Grippers bolt to this piece, the last one of a robot arm for 5 kg.

Datum: the outer face.

- Tool side: ISO 9409-1-31.5-4-M5, with a 40 h8 register, a 20 H7 recess 6 mm deep that stays clear, four M5 on 31.5 mm and a 5 H7 pin hole between two of them.
- Gear output: face 11 mm behind the datum, 34 mm across. It has six M3 threads on 28 mm, at ±15° round three of the four quarter points; the one on the pin hole's side is left out. A 4 mm pin stands 7 mm from the centre, toward the pin hole.
- The gear's fixed ring ends 13 mm behind the datum.
- Peaks: 18 N m of torque, 29 N m of bending.
- Tools are changed often.
- Indoors; 600 a year.

Frequent tool changes wear threads and the register, so the flange is C45 steel, blackened. At this size steel costs little weight. Face, register and recess are turned in one chucking, so a tool sits true to all three.

At the back a 34 mm socket, 1.5 mm deep, centres the flange on the gear's output. Its rim stops 0.5 mm short of the fixed ring.

Six M3 screws hold it from the front. Each carries 18 / (0.014 × 6) = 214 N by friction at peak torque. Their heads are sunk in 6 mm pockets, 6 mm deep, so the tool face stays flat and the recess stays free. Below them 5 mm of steel remain. Between a pocket and the nearest M5 thread there are still 2.4 mm.

The gear's pin enters a reamed hole in the recess's floor. It sets the angle, so the tool's pin hole comes back to the same place after a repair.

The model, in build123d:

```python
"""Tool flange. Its z points to the tool, and the datum, the outer face, lies at z = 80."""

import math
from typing import NamedTuple
from build123d import *

FLANGE_X = 80
LEAD_IN = 0.5
PITCH = {3: 0.5, 4: 0.7, 5: 0.8, 6: 1, 12: 1, 16: 1.5, 24: 1.5}
CLEAR = {3: 3.4, 4: 4.5, 5: 5.5, 10: 11}
CUT = Mode.SUBTRACT


def point(side, level, spot=(0, 0)):
    """The point at a level along the axis that side names; spot holds the two other coordinates, in the order x, y, z."""
    a, b = spot
    return Vector({"X": (level, a, b), "Y": (a, level, b), "Z": (a, b, level)}[side[-1]])


def facing(side, level, spot=(0, 0)):
    """The plane through that point which looks toward side ("+X" to "-Z")."""
    return Plane(point(side, level, spot), x_dir=(0, 1, 0) if side[1] == "X" else (1, 0, 0), z_dir=point(side, int(side[0] + "1")))


def polar(radius, angle, centre=(0, 0)):
    return centre[0] + radius * math.cos(math.radians(angle)), centre[1] + radius * math.sin(math.radians(angle))


def bolt_circle(d, count, start=0, centre=(0, 0)):
    return tuple(polar(d / 2, start + 360 * k / count, centre) for k in range(count))


def turned(profile, plane=Plane.XY):
    """A closed profile of (radius, height), revolved about the plane's normal."""
    return plane * Solid.revolve(Face(Wire.make_polygon([(r, 0, z) for r, z in profile])), 360, Axis.Z)


def broken(profile):
    """A profile whose corners (radius, height, size) are chamfered by that size."""
    points = []
    for before, corner, after in zip(profile[-1:] + profile, profile, profile[1:] + profile[:1]):
        steps = [(other, corner[2] / math.dist(corner[:2], other[:2])) for other in (before, after)] if corner[2:] else [(corner, 0)]
        points += [(corner[0] + (other[0] - corner[0]) * t, corner[1] + (other[1] - corner[1]) * t) for other, t in steps]
    return points


class Holes(NamedTuple):
    """Like holes in a face that lies at a level and looks toward side.

    kind: "through" and "drill" (blind), "tap" (blind) and "tap through", "ream" (blind), "pocket" (flat floor) or "seat" (an H7 pocket with a lead-in).
    above: how far metal stands over the level, which the cut clears too.
    corner: the radius between a pocket's floor and its wall.
    """
    kind: str
    side: str
    level: float
    spots: tuple
    d: float
    depth: float
    above: float = 0
    corner: float = 0

    def places(self, lift=0):
        return [facing(self.side, self.level, spot).offset(lift).location for spot in self.spots]

    def pilot(self):
        """Diameter and full depth of the drill that goes first."""
        if self.kind.startswith("tap"):
            return self.d - PITCH[self.d], self.depth + 2 * PITCH[self.d]
        return (round(self.d - 0.2, 1), self.depth + 1) if self.kind == "ream" else (self.d, self.depth)

    def solids(self):
        r, (pilot, deep) = self.d / 2, self.pilot()
        wall = [(r + LEAD_IN, self.above + 0.5), (r + LEAD_IN, 0), (r, -LEAD_IN)] if self.kind == "seat" else [(r, self.above + 0.5)]
        floor = [(r, -self.depth), (0, -self.depth)]
        if self.kind in ("drill", "tap", "ream"):
            step = [(pilot / 2, -self.depth), (pilot / 2, -deep)] if pilot < self.d else []
            floor = [(r, -self.depth), *step, (0, -deep - pilot / 2 * math.tan(math.radians(20)))]
        hole = turned([(0, self.above + 0.5), *wall, *floor])
        if self.corner:
            hole = hole.fillet(self.corner, hole.edges().group_by(Axis.Z)[0])
        return [place * hole for place in self.places()]

    def threads(self, frame=Location()):
        return [{"male": False, "d": self.d, "pitch": PITCH[self.d], "from": (frame * a).position, "to": (frame * b).position}
                for a, b in zip(self.places(), self.places(-self.depth))]


def cuts(*patterns, frame=Location()):
    """The metal that holes and recesses take away."""
    return [frame * solid for pattern in patterns for solid in pattern.solids()]


A6_OUT_D = 34
A6_OUT_Z = 17
A6_OUTPUT_TAPS = Holes("pocket", "+Z", A6_OUT_Z, tuple(polar(14, middle + angle) for middle in (0, 180, 270) for angle in (-15, 15)), 3, 7)
A6_DOWEL_HOLE = Holes("pocket", "+Z", A6_OUT_Z, ((0, 7),), 4, 7.5)
A6_SEAT = 52
A6_OUT, FLANGE_RECESS = A6_SEAT + A6_OUT_Z, 6
FLANGE_PROFILE = broken([(0, A6_OUT), (A6_OUT_D / 2, A6_OUT), (A6_OUT_D / 2, A6_OUT - 1.5, 0.3), (20, A6_OUT - 1.5), (20, FLANGE_X, LEAD_IN), (10, FLANGE_X, LEAD_IN),
                         (10, FLANGE_X - FLANGE_RECESS), (0, FLANGE_X - FLANGE_RECESS)])
FLANGE_SCREW_HOLES = Holes("through", "+Z", FLANGE_X - FLANGE_RECESS, A6_OUTPUT_TAPS.spots, CLEAR[3], FLANGE_X - FLANGE_RECESS - A6_OUT)
FLANGE_HOLES = (Holes("tap", "+Z", FLANGE_X, bolt_circle(31.5, 4, 45), 5, 7.5), Holes("ream", "+Z", FLANGE_X, bolt_circle(31.5, 1, 90), 5, 6),
                Holes("pocket", "+Z", FLANGE_X, A6_OUTPUT_TAPS.spots, 6, FLANGE_RECESS), FLANGE_SCREW_HOLES,
                Holes("ream", "+Z", FLANGE_X - FLANGE_RECESS, A6_DOWEL_HOLE.spots, 4, FLANGE_SCREW_HOLES.depth + 0.5))

with BuildPart() as flange:
    add(turned(FLANGE_PROFILE))
    add(cuts(*FLANGE_HOLES), mode=CUT)

result = flange.part
```
